A robot's cable track, 104 mm wide, needs a deck 150 mm above the machine bed. Widths run inwards from the deck's outer edge, lengths from the track's fixed end. The track's centre is 70 mm in; it lies and bends between −37 and 891 mm, and is held by M4 screws 28 and 112 mm in, at −13. Four cables rise through a 44 × 14 mm clamp, 45 in, at 9. A connector box, 58 × 60 mm with M4 threads on 48 × 50 mm, hangs below, centred 38 in, at 6; its plugs, 15 mm across, point outwards with their upper axes 113 mm above the bed. Sheet supports reach the outer edge only, with M4 screws 119 and 131 mm high, at 45, 180, 563, 701 and 882. A moving box, 120 mm high, passes underneath from 70 mm inwards, and cables hang past at 138 mm, between the edges of a moving steel bracket, which pass the deck at 137 mm. Track and cables weigh about 2 kg; someone may lean on the inner edge with 100 N. 200 a year.

A box passes underneath, so the deck can be held only along its outer edge and must overhang from there. One section does this over the full 1,020 mm, and an extrusion in 6063 gives it without welding: a 4 mm deck with ribs to 9 mm, and a flange 6 mm thick reaching 37 mm down.

The deck is 133 mm wide, which carries the whole track and stays 4 mm clear of the moving bracket and 5 mm clear of the hanging cables. Four grooves run along its top, and the outermost leaves only 2.1 mm of metal below it. A 100 N push on the inner edge has 119 mm of lever there; spread over about 130 mm of length, that gives 11,900/(130 × 2.1²/6) = 125 MPa, which 6063-T6 still stands.

The flange takes the supports' screws in threads cut straight through its 6 mm, about eight turns of M4. It would stand in front of the upper plugs, so a notch 54 mm long clears it up to 131 mm. A rounded window lets the cable clamp in. The connector box's screws are countersunk from above, since the track lies over them.

The part in build123d (millimetres):

```python
"""Track rail.

x runs from the robot's middle, with the deck's outer edge at -224 and inwards positive; y runs from the rail's front end,
with the track's fixed end at 110; z is the height above the machine bed.
TRACK_START, LEG_Y, POST_Y, STAY_Y and the box's second number are lengths on the machine, where the rail begins at 787.
"""

from collections import namedtuple
from build123d import *

DOWN = (0, 0, -1)
RIGHT = (1, 0, 0)
BACK = (0, 1, 0)
SIDES = (1, -1)
LEAD_IN = 0.5
DIE_RADIUS = 0.5  # corners of all extruded sections
TRACK_X = -154
TRACK_START = 897
TRACK_SCREW_X = 42
FIXED_END_SCREW_Y = -13
TRACK_WINDOW_X = -25
TRACK_WINDOW_W = 44
TRACK_WINDOW_L = 14
FIXED_WINDOW_Y = 9
RAIL_Z, RAIL_FRONT, RAIL_L, RAIL_INNER, RAIL_OUTER, RAIL_DECK, RAIL_RIB = 150, 787, 1020, -91, -224, 4, 9
RAIL_GROOVES, RAIL_PORT_X, RAIL_FLANGE_T, RAIL_FLANGE_H = (-210, -175, -135, -100), -157, 6, 37
LEG_Y = (1077, 1598)
LEG_SCREW_Z = (119, 131)
POST_FLANGE = 24
POST_Y = (958, 1795)
STAY_Y = 1476
BOX_W = 58
BOX_L = 60
BOX_SCREW_IN = 5
FIXED_BOX_AT = (-186, 903)
RAIL_NOTCH_L, RAIL_NOTCH_Z = 54, 131  # in the rail's flange, round the upper plugs
RAIL_INSIDE = RAIL_OUTER + RAIL_FLANGE_T
COARSE = {3: 0.5, 4: 0.7, 5: 0.8, 6: 1, 8: 1.25}
CLEARANCE = {3: 3.4, 4: 4.5, 5: 5.5, 6: 6.6, 8: 9}
COUNTERBORE = {3: 6.5, 4: 8, 5: 10, 8: 14}
DRILL_POINT = 0.182  # height of a 140 degree point over its diameter
Holes = namedtuple("Holes", "kind d points into depth through bore sink pitch pilot", defaults=(True, None, None, None, None))


def for_screws(m, points, into, depth, bore=0, sink=False):
    """Clearance holes for M screws, plain, counterbored so deep, or countersunk."""
    return Holes("drill", CLEARANCE[m], points, into, depth, True, (COUNTERBORE[m], bore) if bore else None, 2.24 * m if sink else None)


def tapped(m, points, into, depth, through=False, pitch=None, pilot=None):
    pitch = pitch or COARSE[m]
    return Holes("tap", m, points, into, depth, through, pitch=pitch, pilot=depth if through else pilot or depth + 3 * pitch)


def pilot_d(holes):
    return {"drill": holes.d, "tap": round(holes.d - (holes.pitch or 0) + 0.01, 1), "ream": round(holes.d - 0.2, 1)}[holes.kind]


def outline(points, radius=0, mirrored=False):
    """A closed outline as a sketch of its own; a point's third number is its own corner radius."""
    if mirrored:
        points = [*points, *[(-p[0], *p[1:]) for p in reversed(points)]]
    if sum(a[0] * b[1] - a[1] * b[0] for a, b in zip(points, [*points[1:], points[0]])) < 0:
        points = points[::-1]
    with BuildSketch() as sketch:
        Polygon(*[p[:2] for p in points], align=None)
        for size in {p[2] if len(p) > 2 else radius for p in points} - {0}:
            corners = [Vector(p[:2]) for p in points if (p[2] if len(p) > 2 else radius) == size]
            fillet([v for v in sketch.vertices() if any((Vector(v) - c).length < 1e-6 for c in corners)], size)
    return sketch.sketch


def half_section(points):
    """(radius, z) points, ready to revolve about Z."""
    return Plane.XZ * outline(points)


def hole_form(holes):
    r, pilot, depth = holes.d / 2, pilot_d(holes) / 2, holes.pilot or holes.depth
    mouth = [(r, 0)]
    if holes.bore:
        mouth = [(holes.bore[0] / 2, 0), (holes.bore[0] / 2, -holes.bore[1]), (r, -holes.bore[1])]
    if holes.sink or holes.kind == "ream":
        wide = (holes.sink or holes.d + 2 * LEAD_IN) / 2
        mouth = [(wide, 0), (r, r - wide)]
    floor = [(0, -holes.depth)]
    if not holes.through:
        floor = [(pilot, -holes.depth), (pilot, -depth)] * (pilot < r) + [(0, -depth - 2 * pilot * DRILL_POINT)]
    with BuildPart() as form:
        revolve(half_section([(0, 0), *mouth, (r, -holes.depth), *floor]), Axis.Z)
    return form.part


def cut_holes(table):
    for holes in table.values():
        form = hole_form(holes)
        with Locations(*[Plane(p, z_dir=-Vector(holes.into)) for p in holes.points]):
            add(form, mode=Mode.SUBTRACT)


def rail_section():
    low, deck = RAIL_Z - RAIL_RIB, RAIL_Z - RAIL_DECK
    spans = sorted([*[(x - 4.5, x + 4.5) for x in RAIL_GROOVES[1:-1]], (RAIL_PORT_X - 9, RAIL_PORT_X + 4.5)])
    ribs = [p for a, b in spans for p in ((a, deck), (a, low, 1.5), (b, low, 1.5), (b, deck))]
    with BuildSketch() as section:
        add(outline([(RAIL_OUTER + 8, RAIL_Z, 2), (RAIL_OUTER, low, 2), (RAIL_OUTER, RAIL_Z - RAIL_FLANGE_H, 1.5), (RAIL_INSIDE, RAIL_Z - RAIL_FLANGE_H, 1.5), (RAIL_INSIDE, low),
                     (RAIL_GROOVES[0] + 4.5, low, 1.5), (RAIL_GROOVES[0] + 4.5, deck), *ribs,
                     (RAIL_GROOVES[-1] - 6, deck), (RAIL_GROOVES[-1] - 6, low, 1.5), (RAIL_INNER, low, 1.5), (RAIL_INNER, RAIL_Z, 1.5)], DIE_RADIUS))
        with Locations(*[(x, RAIL_Z - 4.5) for x in RAIL_GROOVES]):
            Circle(2.4, mode=Mode.SUBTRACT)
            Rectangle(3, 5, align=(Align.CENTER, Align.MIN), mode=Mode.SUBTRACT)
        with Locations((RAIL_PORT_X, RAIL_Z - RAIL_RIB / 2)):
            Circle(1.65, mode=Mode.SUBTRACT)
    return section.sketch


def box_corners(z, at=(0, 0)):
    return [(at[0] + a * (BOX_W / 2 - BOX_SCREW_IN), at[1] + b * (BOX_L / 2 - BOX_SCREW_IN), z) for a in SIDES for b in SIDES]


POST_SCREW_Y = -POST_FLANGE / 2 - 4
RAIL_SUPPORTS_Y = [*LEG_Y, *[y + POST_SCREW_Y for y in (*POST_Y, STAY_Y)]]
RAIL_WINDOW = (TRACK_X + TRACK_WINDOW_X, TRACK_START + FIXED_WINDOW_Y - RAIL_FRONT)
RAIL_HOLES = {
    "track screws": tapped(4, [(TRACK_X + s * TRACK_SCREW_X, TRACK_START + FIXED_END_SCREW_Y - RAIL_FRONT, RAIL_Z) for s in SIDES], DOWN, RAIL_DECK, True),
    "box screws": for_screws(4, box_corners(RAIL_Z, (FIXED_BOX_AT[0], FIXED_BOX_AT[1] - RAIL_FRONT)), DOWN, RAIL_RIB, sink=True),
    "leg screws": tapped(4, [(RAIL_OUTER, y - RAIL_FRONT, z) for y in RAIL_SUPPORTS_Y for z in LEG_SCREW_Z], RIGHT, RAIL_FLANGE_T, True),
}


def track_window(at):
    with BuildSketch() as window:
        with Locations(at):
            RectangleRounded(TRACK_WINDOW_W, TRACK_WINDOW_L, 4)
    return window.sketch


def rail_notch():
    with BuildSketch() as notch:
        with Locations((RAIL_OUTER + RAIL_FLANGE_T / 2, FIXED_BOX_AT[1] - RAIL_FRONT)):
            RectangleRounded(RAIL_FLANGE_T + 16, RAIL_NOTCH_L, 7)
    return notch.sketch


with BuildPart() as part:
    extrude(Plane.XZ * rail_section(), amount=RAIL_L, dir=BACK)
    extrude(Pos(0, 0, RAIL_Z) * track_window(RAIL_WINDOW), amount=-RAIL_RIB, mode=Mode.SUBTRACT)
    extrude(rail_notch(), amount=RAIL_NOTCH_Z, mode=Mode.SUBTRACT)
    cut_holes(RAIL_HOLES)

result = part.part
```
